Smooth floors make a hard plastic toy wheel spin, so each wheel gets a soft tyre with a rolling diameter of 30 mm, stretched on by a child and never glued. Measured from the wheel's back, the rim has a flange 26 mm across from 1 to 2 mm, a straight seat of 24.7 mm up to 3.5 mm, then a slight taper to 24.4 mm at its front edge, 11 mm out; five half-round keys of 0.7 mm radius and 5 mm length stand on the seat from the flange. The tyre carries up to 17 N and passes 2.5 mN m, outdoors in dry sun; output is 80,000 a year.

Without glue, the tyre has to hold by its shape. Its bore is 0.2 mm smaller in radius than the rim, so it sits stretched. A groove takes the flange and a lip closes behind it, which keeps the tyre from walking off sideways. Five pockets fit over the keys and carry the torque. The lip slopes open toward the back, to 25.3 mm across, which leads it onto the rim's front edge. The keys and the 26 mm flange stand out further than that, so there the lip has to be stretched over by hand, starting at one side.

Moulded TPE is soft enough to stretch over the 26 mm flange by hand, and to fold out of its own mould despite the groove and the tread.

The tyre is 10.4 mm wide with shoulders of 1 mm radius. Six rows of 60 blocks make the tread, each row offset by half a pitch. The gaps within a row are 0.6 mm wide and 0.4 mm deep, and those of the outer row run on down the side wall. A raised ring 0.3 mm high finishes the front beside the rim.

The part in build123d (millimetres):

```python
"""Tyre. A soft ring with staggered rows of tread blocks, stretched over the rim until its groove takes the flange."""

from build123d import *

TYRE_R = 15
LEAD_IN = 0.3  # on the radius, by which the lip opens toward the back
DRAFT = 1  # degrees
RIM_R = 12.2
FLANGE_R, FLANGE_Z, FLANGE_T = 13, 1, 1  # a ring at the back of the rim; the tyre's lip closes behind it
FLANGE_TOP = FLANGE_Z + FLANGE_T
TYRE_SEAT_R, TYRE_SEAT_TOP = 12.35, 3.5  # the tyre's straight seat; the rim is drafted from there on
KEY_R, KEY_L = 0.7, 5  # half-round keys on the rim drive the tyre
SPOKES = 5
TYRE_W, SHOULDER_R = 10.4, 1
TYRE_STRETCH = 0.2  # on the radius
BEAD_R, BEAD_H = 13, 0.3
TREAD_BLOCKS, TREAD_ROWS, TREAD_GAP, TREAD_DEPTH = 60, 6, 0.6, 0.4
TREAD_RING = 0.4  # width of the grooves that run round between the rows
WALL_NOTCH_R = 13.5  # the outer row's gaps run on down the side wall to here


def tyre_keys():
    """The rim's tapered keys, one behind each of the wheel's five spokes, standing on the flange. They cut the tyre's pockets."""
    with BuildPart() as keys:
        with BuildSketch(Plane.XY.offset(FLANGE_TOP)), PolarLocations(TYRE_SEAT_R - 0.1, SPOKES, start_angle=180 / SPOKES):
            Circle(KEY_R)
        extrude(amount=KEY_L, taper=DRAFT)
    return keys.part


row, top, seat = TYRE_W / TREAD_ROWS, TYRE_W + BEAD_H, TYRE_SEAT_R - TYRE_STRETCH
stagger = (90 / TREAD_BLOCKS, 270 / TREAD_BLOCKS)
with BuildPart() as tyre:
    with BuildSketch(Plane.XZ) as section:
        Polygon((seat, FLANGE_TOP), (FLANGE_R, FLANGE_TOP), (FLANGE_R, FLANGE_Z), (TYRE_SEAT_R, FLANGE_Z / 2), (TYRE_SEAT_R + LEAD_IN, 0), (TYRE_R, 0),
                (TYRE_R, TYRE_W), (BEAD_R + BEAD_H, TYRE_W), (BEAD_R, top), (RIM_R - TYRE_STRETCH, top), (seat, TYRE_SEAT_TOP), align=None)
        fillet(section.vertices().group_by(Axis.X)[-1], SHOULDER_R)
        with Locations((TYRE_R, TYRE_W / 2)), GridLocations(0, row, 1, TREAD_ROWS - 1):
            Rectangle(2 * TREAD_DEPTH, TREAD_RING, mode=Mode.SUBTRACT)
    revolve(axis=Axis.Z)
    add(tyre_keys(), mode=Mode.SUBTRACT)
    for k in range(TREAD_ROWS):
        with Locations((0, 0, (k + 0.5) * row)), PolarLocations(TYRE_R, TREAD_BLOCKS, start_angle=stagger[k % 2]):
            Box(2 * TREAD_DEPTH, TREAD_GAP, row, mode=Mode.SUBTRACT)
    with Locations((0, 0, TYRE_W)), PolarLocations(TYRE_R, TREAD_BLOCKS, start_angle=stagger[(TREAD_ROWS - 1) % 2]):
        Box(2 * (TYRE_R - WALL_NOTCH_R), TREAD_GAP, 2 * TREAD_DEPTH, mode=Mode.SUBTRACT)

result = tyre.part
```
